Ten leads enter the front of a control box on a crop sprayer that is hosed down after work. This part closes the opening round them. Datum: the box's centre line (y) and its underside (z).

- It drops from above into a slot 42 mm wide and 2.3 mm thick, with its floor at z = 23. The slot's walls hold only the seal's outer 2.5 mm: between them the opening for the leads is 37 mm wide, from z = 25.5 up to the rim. The box's rim, where the lid's gasket presses, is at z = 42.
- Leads at z = 29.5: y = −15 (Ø2.5), −9, 0 and 9 (Ø3), 15 (Ø2.2).
- Leads at z = 35.5: y = −14 and −8 (Ø3.5), −2, 3 and 13 (Ø2.5).
- Plugs are crimped on after the leads are in place.
- Farm chemicals, water, sun. 100 a year.

Sealing needs squeeze on every face. The block is 3 mm thick for a 2.3 mm slot, 42.7 mm wide for 42, and starts 0.35 mm below the slot's floor. Its top is level with the rim, so the lid's gasket closes over it.

EPDM stands up to water, weather and most watery chemicals. The profile is flat, so a laser cuts it with all its holes from 3 mm sheet, and no mould is needed.

Each lead has its own hole, 0.4 mm smaller than the lead: Ø1.8 for 2.2, Ø2.1 for 2.5, Ø2.6 for 3 and Ø3.1 for 3.5. A hole of the lead's own diameter would not surely seal: the slot squeezes only the outer 2.5 mm of the rubber, and the holes lie in the open middle, where only a tight hole presses the rubber on its lead. At least 2.9 mm of rubber stays between neighbouring holes. The plugs go on later, so the holes need no slits, which would be leak paths.

The part in build123d (millimetres):

```python
"""Front seal, drawn flat: x runs across the box from its centre line (the brief's y), y up from its underside (the brief's z), and z through the thickness."""

import math
from build123d import *

BOX_H = 42
SEAL_W = 42
SEAL_Z = 23
SEAL_T = 3
SEAL_SQUEEZE = 0.7
LEAD_SQUEEZE = 0.4  # each hole is so much smaller than its lead
LOW_ROW, HIGH_ROW = 29.5, 35.5
PORTS = {  # in the front (1) and the rear (-1) seal: y, height and diameter of each lead
    1: {"contactor": (-15, LOW_ROW, 2.5), "right servo": (-9, LOW_ROW, 3), "left servo": (0, LOW_ROW, 3), "front servo": (9, LOW_ROW, 3), "throttle": (15, LOW_ROW, 2.2),
        "7.4 V black": (-14, HIGH_ROW, 3.5), "7.4 V red": (-8, HIGH_ROW, 3.5), "12 V red": (-2, HIGH_ROW, 2.5), "12 V black": (3, HIGH_ROW, 2.5), "receiver": (13, HIGH_ROW, 2.5)},
    -1: {"pump": (-15.5, LOW_ROW, 3), **{f"disc {k}": (6 * k - 16, LOW_ROW, 2.5) for k in range(1, 5)}, "tail servo": (-6, HIGH_ROW, 3), "GPS": (7, HIGH_ROW, 2.2), "compass": (13, HIGH_ROW, 2.2)},
}


def outline(*corners):
    """A face through corners (x, y), or (x, y, radius) where one is rounded."""
    points = [Vector(c[0], c[1]) for c in corners]
    ends, edges = [], []
    for k, corner in enumerate(corners):
        p = points[k]
        back, on = (points[k - 1] - p).normalized(), (points[(k + 1) % len(points)] - p).normalized()
        r, half = corner[2] if len(corner) > 2 else 0, math.radians(back.get_angle(on)) / 2
        ends.append((p + back * (r / math.tan(half)), p + (back + on).normalized() * (r / math.sin(half) - r), p + on * (r / math.tan(half))) if r else (p,))
    for here, after in zip(ends, ends[1:] + ends[:1]):
        if len(here) == 3:
            edges.append(Edge.make_three_point_arc(*here))
        if (after[0] - here[-1]).length > 1e-6:
            edges.append(Edge.make_line(here[-1], after[0]))
    face = Face(Wire(edges))
    return face if face.normal_at().Z > 0 else -face


def mirrored(*half):
    """The corners of an outline that is symmetric about x = 0, from those of its right half."""
    return [*half, *[(-c[0], *c[1:]) for c in half[::-1] if c[0]]]


end = 1

with BuildPart() as seal:
    with BuildSketch():
        add(outline(*mirrored(((SEAL_W + SEAL_SQUEEZE) / 2, SEAL_Z - SEAL_SQUEEZE / 2), ((SEAL_W + SEAL_SQUEEZE) / 2, BOX_H))))
        for y, z, d in PORTS[end].values():
            with Locations((y, z)):
                Circle((d - LEAD_SQUEEZE) / 2, mode=Mode.SUBTRACT)
    extrude(amount=SEAL_T)

result = seal.part
```
